Inside a crawler's side beam, a grease ram that tightens the track pushes rearward on this part with up to 49 kN; the same part is used again further back, only to tie the beam's walls together, so 600 a year are needed. From the ram's axis, the walls are 80 mm to each side and the underside of the top plate is 72 mm above. The ram has a 45 mm shoulder and a spigot 25 mm in diameter and 18 mm long, with a flat 9 mm from the axis that must keep its grease valve facing outward, and a roller 116 mm in diameter turns behind, its axis 37 mm from the rear face and 114 mm below the ram's.

A 20 mm S355 plate spans the full 160 mm between the walls and is 128 mm high. Taken as merely resting on the walls, it sees 24.5 kN × 68.5 mm on a section of (128 − 26) × 20² / 6 = 6,800 mm³, which is 247 MPa. The weld to the top plate relieves it further.

The hole is a D, 26 mm across with its flat 9.5 mm from the centre. This gives the spigot 0.5 mm all round and stops the ram from turning, with no key or screw. The laser cuts it along with the outline.

The lower edge ends 56 mm below the ram's axis, which leaves about 11 mm to the roller. The two upper corners are cut off by 10 mm, to keep clear of the seam where wall and top plate meet.

The part in build123d (millimetres):

```python
"""Bulkhead. Its D hole seats and clocks the ram"""

from math import pi
from build123d import *

LINK_PITCH = 52.5
TEETH = 23
LUG_TOP = 36
PITCH_R = LINK_PITCH * TEETH / (2 * pi)
AXLE_Z = PITCH_R + LUG_TOP
WALL_IN = 80
BEAM_TOP = 308
BULKHEAD_T, BULKHEAD_BOTTOM, BULKHEAD_SNIPE = 20, 180, 10
SLIDE_RISE = 7.5  # slide and tensioner lie above the idler's axis, so that the spring clears the roller under it
SLIDE_Z = AXLE_Z + SLIDE_RISE
RAM_SPIGOT = 25
RAM_SPIGOT_FLAT = 9
CUT_PLAY = 0.5


def beam_inside(bottom):
    """The room between the walls from the top plate down to bottom, about the tensioner's axis."""
    with BuildSketch() as outline:
        with Locations((0, bottom - SLIDE_Z)):
            Rectangle(2 * WALL_IN, BEAM_TOP - bottom, align=(Align.CENTER, Align.MIN))
        chamfer(outline.vertices().group_by(Axis.Y)[-1], BULKHEAD_SNIPE)
    return outline.sketch


with BuildPart() as plate:
    extrude(beam_inside(BULKHEAD_BOTTOM), BULKHEAD_T / 2, both=True)
    with BuildSketch():
        Circle(RAM_SPIGOT / 2 + CUT_PLAY)
        with Locations((RAM_SPIGOT_FLAT + CUT_PLAY, 0)):
            Rectangle(RAM_SPIGOT, RAM_SPIGOT, align=(Align.MIN, Align.CENTER), mode=Mode.SUBTRACT)
    extrude(amount=BULKHEAD_T, both=True, mode=Mode.SUBTRACT)

result = plate.part
```
